Above a robot's hand bay, lamps, a camera and a diffuser need a common carrier. Datum: the front face of the steel mast, on its centre line, level with two M5 threads at x ±15.
- Diffuser: top face 36.5 mm below, M3 screws at x ±68, 68 mm forward, and x ±150, 20 mm forward.
- Two lamp boards, 70 × 24 mm, centred at x ±112, 46 mm forward, M3 at ±30 along x; a two-wire lead goes up behind each.
- Camera board, 50 × 16 mm, M3 at ±21: it looks down through a window at x −24, 66 mm forward, tilted 30 degrees forward.
- A motor, 42.3 mm square, axis at x 32 and 14 mm below, fills the space from 37 to 85 mm forward.
- A plate stands across the front, 85 mm forward; the skin narrows to 333 mm inside at 80 mm forward.
- 300 a year.

All the parts hang from one level and weigh little, so a thin shelf on the mast is enough. I use 1.52 mm 5052 aluminium, laser-cut and bent twice; it needs no coating indoors.

The first bend turns up a 60 mm wide flange that takes the two M5 screws. The second makes the camera's seat. A tab 56 mm wide is cut free on three sides and bent up 30 degrees, so the sheet itself sets the camera's angle and no wedge is needed.

The motor hangs lower than the shelf, so a notch 48 mm wide lets it through with 3 mm on each side. The shelf is 320 mm wide and ends 80 mm forward, 5 mm short of the plate in front.

Lamps, camera and diffuser all sit on pressed-in M3 standoffs. Two 9.5 mm holes take bushes for the lamps' leads.

CAD program (CadQuery, mm):

```python
"""Roof plate. z = 0 is the shelf's underside, 24 mm below the mast's M5 threads; the mast's front face is at y = 10, and forward is -y."""

import math
import cadquery as cq

MOTOR_S = 42.3  # side of the square flange
MOTOR_L = 48  # body length behind the flange's face
CLEAR = {3: 3.4, 4: 4.5, 5: 5.5, 6: 6.6, 8: 9, 10: 10.5}  # clearance holes
CLINCH = {3: 4.2, 4: 5.4, 6: 8.7}  # holes for self-clinching nuts
STANDOFF = {3: CLINCH[3], 4: 7.1}  # holes for self-clinching standoffs
SHORT_BUSH = (9.5, 7)
MAST_W = 60
MAST_FRONT = 10
MAST_SCREW_X = 15
HAT_H = 85
LIFT_Y = MAST_FRONT - HAT_H
BELT_X = 32
WIDE = (50, 16)
WIDE_SCREW = 21
ROOF_T, ROOF_BEND, ROOF_Z, ROOF_W, ROOF_FRONT, ROOF_SCREW_Z = 1.52, 2, 826, 320, -70, 850
DIFFUSER_SCREWS = [(-68, -58), (68, -58), (-150, -10), (150, -10)]
LAMP_SCREW = 30
BAY_LAMPS = (112, -36)
BAY_WAYS = (112, -12)
PALM_X = -24
PALM_ROOT = -30
PALM_TILT = 30
PALM_OUT = 14
UP = (0, 0, 1)
FORE = (0, -1, 0)
AFT = (0, 1, 0)


def flange(root, out, up, width, leg, t, r, angle=90):
    """A bend and its leg. root: the middle of the sheet's edge on the outside of the bend; out: the way the sheet runs; up: the way it turns."""
    a, axis = math.radians(angle), cq.Vector(*out).cross(cq.Vector(*up))
    spot = lambda radius, turn, run=0: (radius * math.sin(turn) + run * math.cos(turn), t + r - radius * math.cos(turn) + run * math.sin(turn))
    return (
        cq.Workplane(cq.Plane(root, out, axis.toTuple()))
        .moveTo(*spot(r, 0))
        .threePointArc(spot(r, a / 2), spot(r, a))
        .lineTo(*spot(r, a, leg))
        .lineTo(*spot(r + t, a, leg))
        .lineTo(*spot(r + t, a))
        .threePointArc(spot(r + t, a / 2), spot(r + t, 0))
        .close()
        .extrude(width / 2, both=True)
    )


def pair(x, *rest):
    return [(-x, *rest), (x, *rest)]


def palm_tab():
    """Under the roof plate's leaning tab, at the camera's middle."""
    return cq.Location((PALM_X, PALM_ROOT, ROOF_T + ROOF_BEND), (-PALM_TILT, 0, 0)) * cq.Location((0, -PALM_OUT, -ROOF_T - ROOF_BEND), (0, 180, 0))


def bay_lamp_screws():
    return [(x + s * LAMP_SCREW, y) for x, y in pair(*BAY_LAMPS) for s in (-1, 1)]


root, tab = MAST_FRONT - ROOF_T - ROOF_BEND, WIDE[0] + 6

belt_opening = (
    cq.Workplane("XY")
    .center(BELT_X, ROOF_FRONT)
    .rect(MOTOR_S + 6, 2 * (LIFT_Y + MOTOR_L + 3 - ROOF_FRONT))
    .extrude(ROOF_T)
    .edges("|Z")
    .fillet(3)
)
palm_opening = cq.Workplane("XY").center(PALM_X, PALM_ROOT + 3 - 30).rect(tab + 10, 60).extrude(ROOF_T)

roof = (
    cq.Workplane("XY")
    .center(0, (ROOF_FRONT + root - 4) / 2)
    .rect(ROOF_W, root - 4 - ROOF_FRONT)
    .extrude(ROOF_T)
    .edges("|Z")
    .fillet(5)
    .union(cq.Workplane("XY").center(0, root - 5).rect(MAST_W, 10).extrude(ROOF_T))
    .cut(belt_opening)
    .cut(palm_opening)
    .union(cq.Workplane("XY").center(PALM_X, PALM_ROOT + 1.5).rect(tab, 3).extrude(ROOF_T))
)
for spots, d in ((DIFFUSER_SCREWS + bay_lamp_screws(), STANDOFF[3]), (pair(*BAY_WAYS), SHORT_BUSH[0])):
    roof = roof.cut(cq.Workplane("XY").pushPoints(spots).circle(d / 2).extrude(ROOF_T))

roof = (
    roof.union(flange((0, root, 0), AFT, UP, MAST_W, ROOF_SCREW_Z + 10 - ROOF_Z - ROOF_T - ROOF_BEND, ROOF_T, ROOF_BEND))
    .copyWorkplane(cq.Workplane("XZ", origin=(0, MAST_FRONT - ROOF_T, 0)))
    .pushPoints(pair(MAST_SCREW_X, ROOF_SCREW_Z - ROOF_Z))
    .hole(CLEAR[5], ROOF_T + 1)
)
roof = (
    roof.union(flange((PALM_X, PALM_ROOT, 0), FORE, UP, tab, PALM_OUT + WIDE[1] / 2, ROOF_T, ROOF_BEND, PALM_TILT))
    .copyWorkplane(cq.Workplane(cq.Plane(palm_tab())))
    .pushPoints(pair(WIDE_SCREW, 0))
    .hole(STANDOFF[3], ROOF_T + 1)
)

result = roof
```
